Six of these go into every prosthetic knee, 6,000 a year. Each one sits over the end of a pivot axle and, with an M4 × 10 countersunk screw, pulls a link against the axle's shoulder.

The axle's end is 8 mm across and lies 0.2 mm below the face that the cap bears on. The hole's edge is at most 8.4 across. Its thread is 9 mm deep.

Four caps lie in round recesses of 13.2 mm, on the outside of the leg, where they rub on trousers and get knocked. The other two lie on a flat face, and another link sweeps past 4.1 mm above it. One part has to serve both places. The screw pulls with about 3.4 kN, and its head may not stand proud. Expect sweat and rain.

A small round part at 6,000 a year suits a bar lathe. 303 turns most freely, but its sulphur lets salty sweat pit it, above all in the narrow gap round a cap in its recess. So the bar must be 316L, which turns more slowly but stands sweat.

The diameter is 13, which drops into the 13.2 recess. It bears on the link at least from 8.4 outward: π/4 × (13² - 8.4²) = 77 mm², so 3.4 kN is 44 MPa, which an aluminium link carries easily.

Thickness is 2.8. The M4 head's cone needs 2.2 of that, and a short land remains under it. The screw then reaches 7 mm into the axle. On the flat face, 1.3 mm is left below the passing link.

The outer edge has a 1.6 mm chamfer. Where the cap stands above a link's surface, cloth slides over it, and its rim is lowest where the other link comes nearest.

The part in build123d (millimetres):

```python
"""Axle cap. Origin in the middle of its outer face, z pointing away from the axle; it bears on the link at z = -2.8."""

from build123d import *

HEAD_OF_COUNTERSUNK = 2.24  # times the thread, ISO 10642
AXLE_CAP_D = 13
AXLE_CAP_T = 2.8
AXLE_CAP_CHAMFER = 1.6


def turned(outline):
    """A solid of revolution about z. A third number makes the way to that point an arc of this radius (negative: anticlockwise)."""
    with BuildPart() as piece:
        with BuildSketch(Plane.XZ):
            with BuildLine():
                for a, b in zip(outline, outline[1:] + outline[:1]):
                    RadiusArc(a[:2], b[:2], b[2]) if len(b) > 2 else Line(a[:2], b[:2])
            make_face()
        revolve(axis=Axis.Z)
    return piece.part


def hole(*steps, point=False):
    """The room of a stepped hole along -z: (diameter, depth) pairs, from above the face down; point: it ends in a drill's point."""
    last_d, last_depth = steps[-1]
    return turned([(0, -steps[0][1]), *((d / 2, -depth) for d, depth in steps), (0, -last_depth - point * 0.3 * last_d)])


def countersunk(d, clearance, depth):
    """Takes the head of ISO 10642."""
    head = HEAD_OF_COUNTERSUNK * d
    return hole((head, -4), (head, 0), (clearance, (head - clearance) / 2), (clearance, depth))


def cut(tool, *places):
    """Takes the tool out of the piece being built, at each place."""
    with Locations(*places or [Location()]):
        add(tool, mode=Mode.SUBTRACT)


with BuildPart() as cap:
    Cylinder(AXLE_CAP_D / 2, AXLE_CAP_T, align=(Align.CENTER, Align.CENTER, Align.MAX))
    chamfer(cap.faces().sort_by(Axis.Z)[-1].edges(), AXLE_CAP_CHAMFER)
    cut(countersunk(4, 4.5, AXLE_CAP_T))

result = cap.part
```
